- Job: join a leg's hip arm to the fore-and-aft pin on which the leg of a load-carrying exoskeleton swings sideways.
- Datum: the pin's axis, x outward, z up.
- Pin: 16 mm, with a 38 mm flange on the rear face and four countersunk M4 holes at radius 13.5, at 0, 90, 180 and 270°.
- Two hardened 8 mm stop pegs, 20 long, sit at radius 17, at 30° and 135° from x. They reach forward into grooves 9.2 deep, past a 1 mm bush flange.
- Hip arm: its end face spans x −9 to 26 and z −62 to −22. M6 threads at x −2 and 19, z −54.5 and −29.5; 6 mm dowels at x 8.5, z −55.5 and −28.5.
- Load: 87 N m about the axis at the stop. With the 36 kg payload on one leg, also 353 N upward on the arm, 161 mm ahead of its end face.
- Room: a shelf edge 32 mm inboard of the axis.
- Indoors, with sweat. 40 a year.

The 87 N m enters through two pegs at radius 17, about 2.6 kN each, and leaves through two dowels 27 mm apart, about 3.2 kN each. All four need solid seats in one flat piece, so I mill a 10 mm plate. That thickness also leaves the pegs just short of their groove floors. The pegs bear on 8 x 10 mm, or 32 MPa on average. But they are pushed 5.5 mm ahead of the plate, and that tilt raises the pressure at its front edge to about 233 MPa, just under half of what 7075-T6 yields at. The dowels, which reach 8 mm into the plate, bear on 6 x 8, or 67 MPa on average.

The head has a radius of 24, which leaves 3 mm outside the pegs and stays clear of the shelf. Between a peg and the nearest M4 thread only 2.6 mm remains, so I choose 7075-T6, anodised black. Below the head the plate follows the arm's end face, with a 7 mm fillet where the two meet on the inner side.

The outline and every hole are cut from one side in one set-up, which keeps pin, pegs and dowels true to each other. The peg holes are reamed 0.02 under size to grip, the dowel holes 0.03 over to slip on. The M6 screws pass through plain 6.6 mm holes and only clamp. They also hold the arm against the payload's lift, 57 N m at its end face, which pulls each lower screw with about 0.8 kN and bends the plate's 35 x 10 mm section to 98 MPa.

The part in CadQuery (millimetres):

```python
"""Hip hanger. x is outward and y up (the brief's z); z runs along the pin, from the middle of the plate's thickness."""

import math
import cadquery as cq

CLEAR = {2: 2.4, 2.5: 2.7, 3: 3.4, 4: 4.5, 5: 5.5, 6: 6.6, 8: 9}
LEAD_IN = 0.4
DOWEL_PRESS = 0.02  # a hole that keeps its pin is reamed so much under size
DOWEL_SLIP = 0.03
STOP_D = 8
DOWEL_D = 6
TRUNNION_BUSH = (16, 18, 12, 24, 1)  # flanged composite bush, ISO 3547
BOSS_OUT = 24
HIP_BUSH = TRUNNION_BUSH
JOURNAL = HIP_BUSH[0]
PEG_AT = 17
PEG_ANGLES = (30, 135)
FLANGE_SCREW = 13.5
HANGER_T = 10
ARM_IN, ARM_OUT, ARM_H, ARM_LOW = -9, 26, 40, -62
ARM_MID = ARM_LOW + ARM_H / 2
HANGER_SCREWS = [(x, ARM_MID + z) for x in (-2, 19) for z in (-12.5, 12.5)]
HANGER_DOWELS = [((ARM_IN + ARM_OUT) / 2, ARM_MID + z) for z in (-13.5, 13.5)]


def polar(r, angle):
    return (r * math.cos(math.radians(angle)), r * math.sin(math.radians(angle)))


def tangent(point, radius, turn):
    """Where a line from a point touches a circle round the origin, on that side."""
    x, y = point
    return polar(radius, math.degrees(math.atan2(y, x) + turn * math.acos(radius / math.hypot(x, y))))


corner = (ARM_OUT, ARM_LOW + ARM_H)
neck = (ARM_IN, -math.sqrt(BOSS_OUT**2 - ARM_IN**2))  # where the arm's inner side meets the boss

hanger = (
    cq.Workplane("XY")
    .workplane(offset=-HANGER_T / 2)
    .moveTo(ARM_IN, ARM_LOW)
    .lineTo(ARM_OUT, ARM_LOW)
    .lineTo(*corner)
    .lineTo(*tangent(corner, BOSS_OUT, 1))
    .threePointArc((-BOSS_OUT, 0), neck)
    .close()
    .extrude(HANGER_T)
)
hanger = hanger.edges(cq.selectors.NearestToPointSelector((*neck, 0))).fillet(7)
hanger = hanger.edges("|Z and <Y").fillet(1.5)

# reamed holes, with a lead-in
hanger = (
    hanger.faces(">Z")
    .workplane(origin=(0, 0, 0))
    .pushPoints([(0, 0)])
    .cskHole(JOURNAL, JOURNAL + 2 * LEAD_IN, 90)
    .pushPoints([polar(PEG_AT, a) for a in PEG_ANGLES])
    .cskHole(STOP_D - DOWEL_PRESS, STOP_D - DOWEL_PRESS + 2 * LEAD_IN, 90)
    .pushPoints(HANGER_DOWELS)
    .cskHole(DOWEL_D + DOWEL_SLIP, DOWEL_D + DOWEL_SLIP + 2 * LEAD_IN, 90)
)

# tapped holes for the flange, and clearance holes for the arm's screws
hanger = (
    hanger.faces(">Z")
    .workplane(origin=(0, 0, 0))
    .pushPoints([polar(FLANGE_SCREW, a) for a in range(0, 360, 90)])
    .hole(4)
    .pushPoints(HANGER_SCREWS)
    .hole(CLEAR[6])
)

result = hanger
```
